This board is the core of a folding kneeling bench. Pad and cloth cover its top; two legs fold against its underside. Datum: centre of the underside, x along the bench, depth into the board.

- Hinge pins: parallel to y at x = ±177.5, 1 mm deep. Barrels 10 mm across, 70 mm long, 72 mm over the pin ends.
- Hinge leaves: 2.5 mm thick, backs 3.5 mm deep, reaching 30 mm inward from the pin. 4 mm screws 18, 22 and 18 mm from the pin at y = -24, 0, 24; points 15.2 mm deep.
- Leg roots bear at x = ±179 to ±194, with 1,000 N on the seat.
- Stop battens, positioned at assembly: 3 mm screws near x = ±204.8, y = ±37; points 15.2 mm deep.
- Cloth is pulled round every edge and stapled underneath.
- No point may reach the pad.
- Room: 500 x 170 x 24 mm.
- 6,000 a year, indoors.

The screw points set the thickness. They end 15.2 mm deep, so 18 mm beech plywood leaves 2.8 mm over them, and 15 mm would let them through. The outline is 456 x 154 mm. A point load in mid-span gives 1,000 N x 374 mm / 4 = 94 N m, or 11 MPa, which is low for this plywood.

A CNC router cuts the hinge mortises from the underside: 3.5 mm deep for the leaf, 6.5 mm for the barrel, 74 mm long to clear the pin ends, with 0.5 mm of play at the leaf's edge. The hinge pilots are 2.8 mm across and end 15.8 mm below the face.

The batten pilots, 2.1 mm across and equally deep, are drilled through the battens once these are in place.

Both faces have R3 edges and the corners are R4, so that the stretched cloth isn't cut. The upper edge needs a second set-up.

The model, in OpenSCAD:

```openscad
// Seat board, modelled underside up: z = 0 is the padded face, and the brief's datum is at z = BOARD_T, with depth running toward -z.

$fn = 96;
eps = 0.01;

PLY = 15;  // beech plywood of legs and battens
SPLAY = 10;  // bevel of roots, feet and battens: each lies flat when the leg is open
LEAN = tan(SPLAY);
BOARD_L = 456;
BOARD_W = 154;
BOARD_T = 18;  // beech plywood
BOARD_CORNER = 4;  // spare the cloth
BOARD_EASE = 3;
PAD_T = 20;
CLOTH = 0.5;  // cotton twill, thickness
BOARD_Z = CLOTH + PAD_T;
FACE_Z = BOARD_Z + BOARD_T;  // the board's bare underside
HINGE_X = 177.5;
HINGE_L = 70;
PIN_D = 5;
LEAF_T = 2.5;  // strip
LEAF_W = 30;  // width from the pin
LEAF_CORNER = 3;
LEAF_HOLES = [[18, -24], [22, 0], [18, 24]];  // from the pin and along it
PIN_SUNK = 1;  // the pin lies below the board's face, so that the open leg's root stands on the board
MORTISE_PLAY = 0.5;
MORTISE_W = HINGE_L + 4;
BARREL_R = PIN_D / 2 + LEAF_T;
GROOVE = BARREL_R + MORTISE_PLAY;  // from the pin
MORTISE_END = LEAF_W + MORTISE_PLAY;  // from the pin
AXIS_Z = FACE_Z - PIN_SUNK;
LEG_GAP = 0.5;  // between folded leg and board
LEG_RISE = PIN_SUNK + LEG_GAP;  // from the pin to the leg's inner face
BATTEN_W = 18;
BATTEN_PITCH = 74;
BATTEN_X = HINGE_X + (LEG_RISE + PLY) / cos(SPLAY) + PIN_SUNK * LEAN + BATTEN_W / 2;
HINGE_PILOT = [2.8, 12.3];  // diameter, depth
BATTEN_PILOT = [2.1, 15.8];  // diameter, depth
BATTEN_HOLES = [for (side = [-1, 1]) [PLY * LEAN / 2, side * BATTEN_PITCH / 2]];
BATTEN_PILOTS = [for (side = [-1, 1], p = BATTEN_HOLES) [side * (BATTEN_X + p[0]), p[1]]];

// Pocket from x0 to x1 with rounded corners, reaching r below and above the pin.
module pocket(x0, x1, r) {
    hull()
        for (x = [x0 + LEAF_CORNER, x1 - LEAF_CORNER], side = [-1, 1])
            translate([x, side * (MORTISE_W / 2 - LEAF_CORNER), 0])
                cylinder(r = LEAF_CORNER, h = 2 * r, center = true);
}

// Mortise for the shut leaves, groove for the barrel and pilot holes, about the pin on the y axis.
module hinge_room() {
    pocket(-GROOVE, MORTISE_END, LEAF_T);
    pocket(-GROOVE, GROOVE, GROOVE);
    for (p = LEAF_HOLES)
        translate(p)
            cylinder(d = HINGE_PILOT[0], h = 2 * (LEAF_T + HINGE_PILOT[1]), center = true);
}

module hinge() {
    translate([-HINGE_X, 0, AXIS_Z - BOARD_Z])
        hinge_room();
}

module batten_pilots() {
    for (p = BATTEN_PILOTS)
        translate([p[0], p[1], BOARD_T - BATTEN_PILOT[1]])
            cylinder(d = BATTEN_PILOT[0], h = BATTEN_PILOT[1] + eps);
}

// Round post with eased rims, one for each corner of the board.
module corner_post() {
    rotate_extrude()
        intersection() {
            translate([-BOARD_CORNER, 0])
                offset(r = BOARD_EASE)
                    offset(delta = -BOARD_EASE)
                        square([2 * BOARD_CORNER, BOARD_T]);
            square([BOARD_CORNER, BOARD_T]);
        }
}

module board() {
    hull()
        for (x = [-1, 1], y = [-1, 1])
            translate([x * (BOARD_L / 2 - BOARD_CORNER), y * (BOARD_W / 2 - BOARD_CORNER), 0])
                corner_post();
}

difference() {
    board();
    hinge();
    rotate([0, 0, 180]) hinge();
    batten_pilots();
}
```
